An air drilling in a forged 6061-T6 spray gun body comes out at the back, and we need a plug to close it for good. The drilling is 7 mm across. Its mouth is reamed to 8 mm for a depth of 4 mm, measured from the outer face at its upright centre line, and ends in a shoulder. The face is left as forged, and falls away at 3° to either side of that line. The plug must not stand proud of that face, as it is in view above the user's hand.

Air behind it reaches 6 bar, which pushes it outward with 30 N. It goes in with anaerobic sealant and is never removed. The gun gets wiped with thinner. We build 50,000 guns a year, with one plug in each.

A press fit against the shoulder needs no thread and sets the depth by itself. I use 6061-T6, the body's own alloy, so that the fit does not loosen with temperature. It is turned from bar and anodised black.

The plug is 3.5 mm long, so it ends 0.5 mm below the face on its centre line. A plug of the hole's full 4 mm would be flush only there: at its two sides, 4 mm out, the face has fallen away by 4 × tan 3° = 0.21 mm, and it would stand proud by that much. At 3.5 mm the sides lie 0.29 mm below the face, which leaves room for ±0.1 mm on the plug's length and ±0.1 mm on the hole's depth. Its land is 8.04 mm, giving 0.04 mm of interference, and the first 0.8 mm tapers from 7.6 mm to guide it into the hole. The full land is 2.7 mm long, or about 68 mm². Even 10 MPa of contact pressure at a friction of 0.1 would hold 68 N against the air's 30 N; the sealant closes the leak path. The outer face has a recess 5.5 mm across and 2 mm deep.

The part in CadQuery (millimetres):

```python
"""Bridge plug."""

import cadquery as cq

PLUG_PRESS = 0.04
BRIDGE_PLUG = (8, 3.5)  # diameter and length
PLUG_SINK = 0.5  # below z = 0, the body's face on its centre line: the face falls away to the sides
PLUG_CUP = (5.5, 2)


def turned(outline):
    """A body of revolution about z, from (diameter, z)."""
    return (
        cq.Workplane("XZ")
        .polyline([(d / 2, z) for d, z in outline])
        .close()
        .revolve(360, (0, 0, 0), (0, 1, 0))
    )


def plug_outline(plug):
    d, length = plug
    return [(0, -length), (d - 0.4, -length), (d + PLUG_PRESS, 0.8 - length), (d + PLUG_PRESS, 0)]


d, depth = PLUG_CUP

result = turned(plug_outline(BRIDGE_PLUG) + [(d, 0), (d, -depth), (0, -depth)]).translate((0, 0, -PLUG_SINK))
```
